The front wall of a duct crawler's IP54 box, 120 a year, lets 32 lamps and a camera look out. Heights count from the middle of its joint face's lower edge: the box is 110 wide and 79 high, open 92 wide from 10 to 77 up, with M4 threads at ±50.5 (6 and 74.5 up) and at 0 (6 up). Behind lies a lamp board on M3 screws at ±41, 20 and 66 up, with 5 mm lamps 8.6 long on 1 mm flanges, sealed by a 1 mm rubber sheet; they stand 9.3 apart in six rows 10.1 apart from 15.5 up, eight in each of the upper two, two at each side below, and plug pins stand 1.8 proud at 26 (right, from outside), 72.8 up. The camera's axis is 36 up, with a 23.6 × 2 window and a holder 30 wide with a 23.8 mm spigot 1 long and M3 screws at ±10, 17.5 up.

The lamps settle the depth. A 6 mm plate with a 3 mm pilot entering the box gives 9 mm, so an 8.6 mm lamp on a board against the pilot ends 0.4 mm behind the front face, where scrapes don't reach it.

From behind, a recess 1.2 deep takes the lamp flanges, and an arch-shaped pocket 1 mm deeper takes the rubber sheet. The land left between the arch's legs seats the camera holder. The window goes in from inside against a lip round the 19 mm opening, so it cannot fall out, and the holder's spigot stops it from being knocked in. All M3 holes are blind, which leaves no leak path. A slot 3 deep clears the plug's pins.

I mill it from 6061 plate in two set-ups and anodise it. The pilot is 0.2 mm narrower than the opening and centres the plate before its five countersunk screws go in.

CAD program (build123d, mm):

```python
"""Front plate."""

from build123d import *

BODY_W = 110
WALL_H = 79
END_T = 6
SIDE_T = 9
FLOOR_T = 10
INNER_W = BODY_W - 2 * SIDE_T
LEAD_IN = 0.5
PILOT_PLAY = 0.2  # milled pilots are so much under their openings
SCREW_X = (BODY_W - SIDE_T) / 2
END_SCREW_LOW, END_SCREW_HIGH = 6, WALL_H - 4.5
CORNER_SCREWS = [(x, y) for y in (END_SCREW_LOW, END_SCREW_HIGH) for x in (-SCREW_X, SCREW_X)]
FRONT_SCREWS = [*CORNER_SCREWS, (0, END_SCREW_LOW)]
COUNTERSINK = 8  # for DIN 965 M4
DECK_PILOT_H = 2
END_PILOT_H, PILOT_R = 3, 4
END_PILOT = (INNER_W - PILOT_PLAY, FLOOR_T + PILOT_PLAY / 2, WALL_H - DECK_PILOT_H - 0.5)  # width, lower and upper edge
CORE = {2: 1.6, 3: 2.5, 4: 3.3, 6: 5, 8: 6.8}
CLEARANCE = {2: 2.4, 3: 3.4, 4: 4.5, 6: 6.6}
M3_SHORT = (3, 5.3, 6.1)
CAMERA_H, OPENING_D = 36, 19  # above the front plate's lower edge
LAMP_COLUMNS, LAMP_ROWS, LAMP_PITCH_X, LAMP_PITCH_Z, LAMP_LOW = 8, 6, 9.3, 10.1, 15.5
LAMP_HOLE, LAMP_SINK = 5.4, 7.4
LAMP_LEAD_IN = 5.8
LAMP_GRID = [(c, r) for r in range(LAMP_ROWS) for c in range(LAMP_COLUMNS) if r >= LAMP_ROWS - 2 or c < 2 or c >= LAMP_COLUMNS - 2]
LAMPS = [((c - (LAMP_COLUMNS - 1) / 2) * LAMP_PITCH_X, LAMP_LOW + r * LAMP_PITCH_Z) for c, r in LAMP_GRID]
LAMP_RECESS = (74, 11.5, 70.5, 1.2, 3.5)  # width, lower and upper edge, depth, corner radius
HOLDER_LAND = (36, 51)  # width and upper edge of what the lamp seal's pocket leaves for the camera holder
LAMP_SEAL_T = 1
PIN_RELIEF = (15, 5, 3)  # for the lamp socket's pins: length, width, depth
LAMP_SCREWS = [(x, z) for x in (-41, 41) for z in (20, 66)]
WINDOW_SEAT_D = 24
WINDOW_DEPTH = 4.5
HOLDER_SCREWS = [(-10, -18.5), (10, -18.5)]
HOLDER_SEAT = LAMP_RECESS[3] - END_PILOT_H  # from the plate's joint face
WINDOW_SEAT_L = END_T - WINDOW_DEPTH - HOLDER_SEAT
LAMP_SOCKET = (-26, 72.8)
DOWN = (Align.CENTER, Align.CENTER, Align.MAX)


def hole(d, depth):
    Cylinder(d / 2, depth, align=DOWN, mode=Mode.SUBTRACT)


def tapped(thread, depth, drilled):
    hole(thread, depth)
    hole(CORE[thread], drilled)


def sink(d, mouth):
    """A 90 degree countersink or lead-in at the mouth of a hole."""
    Cone(d / 2, mouth / 2, (mouth - d) / 2, align=DOWN, mode=Mode.SUBTRACT)


def seat(d, depth):
    hole(d, depth)
    sink(d, d + 2 * LEAD_IN)


def countersunk(depth):
    hole(CLEARANCE[4], depth)
    sink(CLEARANCE[4], COUNTERSINK)


def facing(way, *points):
    """Places for holes in a face that looks that way."""
    return Locations(*[Plane(origin=p, z_dir=way).location for p in points])


def lamp_arch(inset=0):
    """The lamp seal's pocket as a bar and two legs: width, height, corner radius and middle of each."""
    (width, low, high, _, radius), (land, top) = LAMP_RECESS, HOLDER_LAND
    bars = [(width, top, 0), *[((width - land) / 2, low, side * (width + land) / 4) for side in (-1, 1)]]
    return [(wide - 2 * inset, high - foot - 2 * inset, radius - inset, x, (foot + high) / 2) for wide, foot, x in bars]


def lamp_arch_outline(z, inset=0):
    with BuildSketch(Plane.XY.offset(z), mode=Mode.PRIVATE) as outline:
        for *size, x, y in lamp_arch(inset):
            with Locations((x, y)):
                RectangleRounded(*size)
    return outline.sketch


def end_plate(screws):
    """What front and rear plate share. Origin: middle of the joint face's lower edge; y is up, z outward."""
    width, low, high = END_PILOT
    with BuildPart(mode=Mode.PRIVATE) as plate:
        Box(BODY_W, WALL_H, END_T, align=(Align.CENTER, Align.MIN, Align.MIN))
        with BuildSketch():
            with Locations((0, (low + high) / 2)):
                RectangleRounded(width, high - low, PILOT_R)
        extrude(amount=-END_PILOT_H)
        chamfer(plate.edges().group_by(Axis.Z)[0], LEAD_IN)
        with Locations(*[(x, y, END_T) for x, y in screws]):
            countersunk(END_T)
    return plate.part


width, low, high, depth, radius = LAMP_RECESS
with BuildPart() as plate:
    add(end_plate(FRONT_SCREWS))
    with BuildSketch(Plane.XY.offset(-END_PILOT_H)):  # room for the lamps' flanges
        with Locations((0, (low + high) / 2)):
            RectangleRounded(width, high - low, radius)
    extrude(amount=depth, mode=Mode.SUBTRACT)
    extrude(lamp_arch_outline(HOLDER_SEAT), amount=LAMP_SEAL_T, mode=Mode.SUBTRACT)
    with BuildSketch(Plane.XY.offset(-END_PILOT_H)):
        with Locations((-LAMP_SOCKET[0], LAMP_SOCKET[1])):
            SlotOverall(*PIN_RELIEF[:2])
    extrude(amount=PIN_RELIEF[2], mode=Mode.SUBTRACT)
    with Locations(*[(x, y, END_T) for x, y in LAMPS]):
        hole(LAMP_HOLE, END_T + END_PILOT_H)
        sink(LAMP_HOLE, LAMP_SINK)
    with facing((0, 0, -1), *[(x, y, HOLDER_SEAT + LAMP_SEAL_T) for x, y in LAMPS]):
        sink(LAMP_HOLE, LAMP_LEAD_IN)
    with Locations((0, CAMERA_H, END_T)):
        hole(OPENING_D, END_T)
    with facing((0, 0, -1), (0, CAMERA_H, HOLDER_SEAT)):
        seat(WINDOW_SEAT_D, WINDOW_SEAT_L)
    with facing((0, 0, -1), *[(x, y, -END_PILOT_H) for x, y in LAMP_SCREWS], *[(x, CAMERA_H + y, HOLDER_SEAT) for x, y in HOLDER_SCREWS]):
        tapped(*M3_SHORT)

result = plate.part
```
